A control cabinet needs a door that keeps light workshop dust off its electrics. The opening is 520 x 670 mm, with a flat rim 45 mm wide round it. On the rim lies a foam gasket 6 mm thick and 18 mm wide, 566 x 716 mm outside, to be squeezed by 2 mm. Measured from the opening's middle, weld-on hinges have their axis 289 mm to one side and 7 mm in front of the rim, at 240 mm above and below. Three clamps stand 289 mm to the other side on 10 mm spacers, reach 22 mm inwards, and press on a plane 30 mm in front of the rim. Make two a year, for indoor use.

The door is a pan, 560 x 710 mm, folded from 1.5 mm DC01 with a 26 mm flange on all four sides. Its flange edges, not a flat face, press into the foam, so light clamps are enough. With 4 mm of foam left under them, the outer face stands 30 mm from the rim, just where the clamps press.

The width follows from both sides. The edge lands on the gasket, 3 mm inside its outer border, and clears the clamps' spacers by 4 mm. The clamps still reach 13 mm over the door.

The flanges stiffen the sheet between the clamps and give the hinges a face to be welded to. The corners are left 0.3 mm open, with small reliefs at the bends. This suits light dust but is no sealed enclosure.

The part in FreeCAD (millimetres):

```python
"""Cabinet door. The origin is the middle of its outer face, 30 mm in front of the rim; z points towards the rim."""

import math

import FreeCAD as App
import Part
from FreeCAD import Vector

SHEET = 1.5
DOOR_W = 560
DOOR_H = 710
DOOR_D = 26


def block(x, y, z):
    """A box between pairs of coordinates; a single number is a centred width."""
    x, y, z = (s if isinstance(s, tuple) else (-s / 2, s / 2) for s in (x, y, z))
    return Part.makeBox(x[1] - x[0], y[1] - y[0], z[1] - z[0], Vector(x[0], y[0], z[0]))


def strip(edge, depth, t, r):
    """The section of a bend and its flange, up to x = edge; the bend has the inner radius r."""
    x, z = edge - r - t, r + t  # centre of the bend
    c = math.sqrt(0.5)
    outer_start, outer_end = Vector(x, 0, 0), Vector(edge, 0, z)
    inner_start, inner_end = Vector(edge - t, 0, z), Vector(x, 0, t)
    outer_mid = Vector(x + (r + t) * c, 0, z - (r + t) * c)
    inner_mid = Vector(x + r * c, 0, z - r * c)
    top_outer, top_inner = Vector(edge, 0, depth), Vector(edge - t, 0, depth)
    section = [
        Part.Arc(outer_start, outer_mid, outer_end),
        Part.LineSegment(outer_end, top_outer),
        Part.LineSegment(top_outer, top_inner),
        Part.LineSegment(top_inner, inner_start),
        Part.Arc(inner_start, inner_mid, inner_end),
        Part.LineSegment(inner_end, outer_start),
    ]
    return Part.Face(Part.Wire([s.toShape() for s in section]))


def fold(edge, depth, t, width, r):
    section = strip(edge, depth, t, r)
    section.translate(Vector(0, -width / 2, 0))
    return section.extrude(Vector(0, width, 0))


def pan(size_x, size_y, depth, t):
    """A sheet with four flanges folded up; the corners stay 0.3 open."""
    bend = 2 * t
    sheet = block(size_x - 2 * bend, size_y - 2 * bend, (0, t))
    flanges = []
    for turn in range(4):
        across, along = (size_x, size_y) if turn % 2 == 0 else (size_y, size_x)
        for part in (
            fold(across / 2, depth, t, along - 2 * bend, t),
            block((across / 2 - t, across / 2), along - 2 * t - 0.6, (bend + 1, depth)),
        ):
            flanges.append(part.rotated(Vector(0, 0, 0), Vector(0, 0, 1), 90 * turn))
    return sheet.multiFuse(flanges).removeSplitter()


door = pan(DOOR_W, DOOR_H, DOOR_D, SHEET)

result = door
Part.show(result)
```
